A motor's black-painted housing can reach 110 °C, and people who service the robot have to be warned of it on its top and on one side. Two flat areas are free for this, the smaller 59 × 68 mm, both smooth and open to dust, oil mist and wiping. Two per motor make 20,000 a year.

A warning has to be known by its outline before anyone reads it, so the label is the usual yellow triangle. It measures 46 mm across and 41 mm high, well inside the 59 × 68 mm field. A bare yellow triangle doesn't say that the housing burns, so the roll is printed with the hot-surface sign, ISO 7010 W017, in black two-part screen ink that stands 110 °C, oil and wiping. The sign's black border measures 44 mm across and leaves a yellow rim of 1 mm all round, because a border at the very edge would merge with the black housing.

Self-adhesive PET film, 0.15 mm thick, stands 110 °C and oil, where paper or PVC would shrink or lift. The corners are rounded to 4.5 mm, because a sharp tip is the first thing that a wiping cloth peels up.

A steel-rule die cuts it from the printed roll, in register with the sign, and the yellow rim takes up small errors of the cut. The same label serves both places.

The part in FreeCAD (millimetres):

```python
"""Warning label."""

import math
import FreeCAD as App
import Part
from FreeCAD import Vector

FILM = 0.15
WARNING_SIDE, WARNING_R = 37, 4.5


def polar(radius, angle):
    return Vector(radius * math.cos(math.radians(angle)), radius * math.sin(math.radians(angle)), 0)


def warning_outline():
    """A triangular face with its corners rounded about the ends of WARNING_SIDE."""
    arcs = []
    for angle in (90, 210, 330):
        centre = polar(WARNING_SIDE / math.sqrt(3), angle)
        arcs.append([centre + polar(WARNING_R, angle + turn) for turn in (-60, 0, 60)])
    edges = []
    for k, arc in enumerate(arcs):
        edges.append(Part.Arc(*arc).toShape())
        edges.append(Part.LineSegment(arc[2], arcs[(k + 1) % 3][0]).toShape())
    return Part.Face(Part.Wire(edges))


# The hot-surface sign is printed on the upper face, its top toward +y; the ink isn't drawn
label = warning_outline().extrude(Vector(0, 0, FILM))

result = label
Part.show(result)
```
